In a robot's gripper, a tendon comes level from a spool and must turn down into a finger. It does so over this piece, once in each finger; 30 are needed a year.

- Tendon: braided line, 0.5 mm thick, pulling 9 N. It turns through 90° and travels about 4 mm a stroke.
- The line's centre must pass within 3 mm of the axle's centre.
- Axle: a fixed 2 mm steel pin, pushed in from one side once this piece is in place.
- Room: a slot 4.1 mm wide, with a round cradle of 3.6 mm radius about the axle behind it.
- The line must not leave its track, even when slack.
- Little friction, no lubrication, nothing that frays the line.

Over a fixed pin, a friction coefficient of 0.2 would eat about a quarter of the pull in a 90° turn. A roller of bare aluminium, as now specified, is no better: on dry steel its coefficient is about 0.5, and it loses 0.5 × 13 × 1/2.75 = 2.4 N, also about a quarter. Before it is made, the material must change to acetal, at the same sizes. That has about 0.2 on dry steel, and loses 0.2 × 13 × 1/2.75 = 0.9 N, a tenth. The 13 N on the axle spreads over 2 × 3.6 mm, or 1.8 MPa, which acetal on steel bears at such short strokes.

It is turned from bar in one chucking, then tumbled so that no edge cuts the line. The groove's floor is 5 mm across, which puts the line's centre 2.75 mm from the axle's. The rims are 6.6 mm across and stand 0.3 mm from the cradle, too narrow a gap for a 0.5 mm line to slip through.

The width of 3.6 mm leaves 0.25 mm on each side. The bore is 2.05 mm, countersunk at one end to lead the axle in.

The model, in build123d:

```python
"""Roller."""

from build123d import *

ROLLER_D = 6.6
ROLLER_CORE = 5
ROLLER_W = 3.6
ROLLER_GROOVE = 2
ROLLER_BORE = 2.05

with BuildPart() as roller:
    Cylinder(ROLLER_D / 2, ROLLER_W)
    with BuildSketch():
        Circle(ROLLER_D / 2)
        Circle(ROLLER_CORE / 2, mode=Mode.SUBTRACT)
    extrude(amount=ROLLER_GROOVE / 2, both=True, mode=Mode.SUBTRACT)
    with Locations((0, 0, ROLLER_W / 2)):
        CounterSinkHole(ROLLER_BORE / 2, ROLLER_BORE / 2 + 0.2, ROLLER_W, 90)

result = roller.part
```
